A welded vessel that boils refrigerant off from oil needs its lower end closed, for 36 bar inside. The shell is a mild steel tube, 88.9 mm outside with a 2 mm wall, standing upright. Its lower rim and axis are the datum. An oil drain tube, 7.9 mm across, hangs 31 mm off the axis and ends 9.5 mm below the rim. Oil should gather under it, with a gap of about 2 mm at the tube's nearest edge. A cabinet wall stands 49.2 mm from the axis, and other equipment begins 41 mm below the rim. The end must centre itself on the shell for welding, even when the tube is slightly out of round. The vessel is painted, and 2,000 are built each year.

A flat plate would bend under 36 bar, so the end is dished. Drawing S235 sheet in one stroke gives the dish and the welding lap together, and 2,000 a year can carry the tool.

The outside crown radius is 80 mm and the inside knuckle 10 mm, in 3.42 mm sheet. With the shape factor of 1.44 for these radii, stress is 3.6 × 1.44 × 76.6 / (2 × 3.42) = 58 MPa, against a yield of 235 MPa. The knuckle is worked harder and is to be confirmed by proof test.

The dish reaches 23.5 mm below the rim and leaves about 2 mm under the drain tube's outer edge. The welding jig must hold the rim at that depth, for nothing in the bore stops it there: pushed on to the knuckle, the shell would go 1.4 mm deeper and leave only 0.6 mm.

The dish alone is deepest on the axis, 10.6 mm below the tube's end, and about 26 mL of oil would stay there instead of gathering under the tube. So a turned S235 disc, 62 mm across, 10.6 mm thick and 150 g in weight, fills the middle. Its top is level with the tube's end and slopes down to its edge. There it leaves a groove that is deepest right under the tube, 4 mm below its end, with about 2 mm under the tube's inner edge too. About 6 mL stays in the groove. So 6 mL of compressor oil must be poured in before the vessel is piped up; from then on, as much oil can be drained as comes in.

Three tack welds hold the disc, none of them under the tube. Pressure reaches both its faces, so the dish still carries the whole load. If the proof test is done with water, the thin gap under the disc must be dried out afterwards.

The rim laps over the shell. Its bore has 0.05 mm of play a side at the root and 0.6 mm more at the mouth, so the taper rounds and centres the tube. The mouth's outside radius is 48.5 mm, 0.7 mm clear of the wall.

CAD program (CadQuery, mm):

```python
"""Separator bottom, drawn upside down: the outside of the crown is at the origin, and the shell's lower rim comes to z = -23.5."""

import math
import cadquery as cq

BELL_PLAY, BELL_FLARE = 0.05, 0.6  # a vessel's lap is a taper, which rounds and centres what is pushed into it: play a side at its root, and more at its mouth
CAP_T = 3.42
CAP_LAP = 9
CAP_CORNER = 10
SEP_D = 88.9
SEP_CROWN = 80
DRAIN_OFFSET = 31  # from the axis to the drain tube's
INFILL_D, INFILL_TOP = 46, 14  # a steel disc tacked into the dish, drawn as one with it: its flat top, level with the drain tube's end


def dish_depth(r, crown, knuckle):
    return crown - math.sqrt((crown - knuckle) ** 2 - (r - knuckle) ** 2)


def on_arc(centre, radius, angle):
    """A point (r, z) on an arc, at an angle from the z axis."""
    return (centre[0] + radius * math.sin(angle), centre[1] + radius * math.cos(angle))


d = SEP_D
crown = SEP_CROWN

r = d / 2 + BELL_PLAY
knuckle = CAP_CORNER + CAP_T
depth = dish_depth(r + CAP_T, crown, knuckle)
root = -depth - 1.5
mouth = root - CAP_LAP

# The inside and outside of the torispherical end share their centres
angle = math.asin((r - CAP_CORNER) / (crown - knuckle))
groove = math.asin(DRAIN_OFFSET / (crown - CAP_T))  # the disc's edge meets the dish under the drain tube, where oil gathers
knuckle_angle = (angle + math.pi / 2) / 2
crown_centre = (0, -crown)
knuckle_centre = (r - CAP_CORNER, -depth)

result = (
    cq.Workplane("XZ")
    .moveTo(0, 0)
    .threePointArc(on_arc(crown_centre, crown, angle / 2), on_arc(crown_centre, crown, angle))
    .threePointArc(on_arc(knuckle_centre, knuckle, knuckle_angle), (r + CAP_T, -depth))
    .lineTo(r + CAP_T, root)
    .lineTo(r + BELL_FLARE + CAP_T, mouth)
    .lineTo(r + BELL_FLARE, mouth)
    .lineTo(r, root)
    .lineTo(r, -depth)
    .threePointArc(
        on_arc(knuckle_centre, CAP_CORNER, knuckle_angle),
        on_arc(crown_centre, crown - CAP_T, angle),
    )
    .threePointArc(
        on_arc(crown_centre, crown - CAP_T, (angle + groove) / 2),
        on_arc(crown_centre, crown - CAP_T, groove),
    )
    .lineTo(INFILL_D / 2, -INFILL_TOP)
    .lineTo(0, -INFILL_TOP)
    .close()
    .revolve(360, (0, 0, 0), (0, 1, 0))
)
```
